A soft gripper has three fingers at 120°, closed by an air muscle and opened by nothing but this part's own spring. Distances are from the gripper's centre.
- The centre lies on a flat seat. The muscle, 2.2 mm thick, dives through it into a funnel 7 mm wide.
- Each finger carries ribs at 8, 22, 42 and 62 mm, held by tenons 3 mm wide and 2 mm thick that pass right through. The first rib also pins the part to the seat.
- A cap covers each finger's end, from 76 to 82 mm. Its end wall is 1.5 mm thick, and its pocket, 9.8 x 1.8 mm, should grip by the edges only.
- Each finger curls up to 150°. There the muscle gives 11 N mm, of which no more than half may go into bending this part.
- At rest the fingers lean about 20° toward the ball.
- Five a year; no moulds.

The part has to bend easily and still spring back, so thickness decides it. I take thermoplastic polyurethane sheet of 95 Shore A, at about 44 MPa. A finger 10 mm wide and 1.5 mm thick, curled through 150° over 72.5 mm, takes 4.5 N mm of the 11. At 2 mm it would take 10.6 and leave almost nothing for the ball.

All three fingers are one Y, cut flat by laser, which needs no mould. The width of 10 mm is 0.2 mm more than the caps' pockets, so they grip the edges, while the sheet lies loose in their 1.8 mm. The fingers end at 80.5 mm, against the caps' end walls.

Slots of 3 x 2 mm take the tenons and leave 3.5 mm of rubber on each side. The centre has a 7 mm hole for the muscle, and the crotches are rounded by 2 mm.

After cutting, the fingers are curled hot to a radius of 190 mm from 8 mm outward, which gives 22° of lean at the ends.

The part in CadQuery (millimetres):

```python
"""Gripper spine. The Y-shaped strip, with a slot for each rib."""

import math
import cadquery as cq

FINGER_W = 10
STRIP_T = 1.5
CROTCH_R = 2
PALM_R = 8  # flat as far as the first rib
REST_R = 190
RIBS = (8, 22, 42, 62)
RIB_T = 2
TENON_W = 3  # each rib's tenon passes through a slot in the strip
TIP = (76, 82)
TIP_FLOOR = 1.5
HUB_HOLE = 7

CURL_AXIS = ((PALM_R, 0, REST_R), (PALM_R, -1, REST_R))


def curl(s):
    return math.degrees((s - PALM_R) / REST_R)


def around_hub(body, i):
    return body.rotate((0, 0, 0), (0, 0, 1), 120 * i)


SPINE = cq.Plane(origin=(0, 0, 0), xDir=(2, -1, -1), normal=(1, 1, 1)).location  # with the hub along the diagonal, and seen down it, the fingers line up with x, y and z
STRIP_END = TIP[1] - TIP_FLOOR


def star(reach):
    """The flat of the strip, as far as reach from the hub."""
    arm = cq.Workplane("XY").box(reach, FINGER_W, STRIP_T, centered=(False, True, False))
    body = arm.union(around_hub(arm, 1)).union(around_hub(arm, 2))
    crotches = body.edges("|Z").filter(
        lambda e: math.hypot(e.Center().x, e.Center().y) < 0.9 * reach
    )
    return crotches.fillet(CROTCH_R)


finger = (
    cq.Workplane("YZ", origin=(PALM_R, 0, 0))
    .moveTo(0, STRIP_T / 2)
    .rect(FINGER_W, STRIP_T)
    .revolve(curl(STRIP_END), (0, REST_R), (-1, REST_R))
)

strip = star(PALM_R).cut(cq.Workplane("XY").circle(HUB_HOLE / 2).extrude(STRIP_T))
for i in range(3):
    strip = strip.union(around_hub(finger, i))

slot = cq.Workplane("XY", origin=(PALM_R, 0, 0)).box(RIB_T, TENON_W, 4 * STRIP_T)
for i in range(3):
    for s in RIBS:
        strip = strip.cut(around_hub(slot.rotate(*CURL_AXIS, curl(s)), i))

result = cq.Workplane(obj=strip.val().moved(SPINE))
```
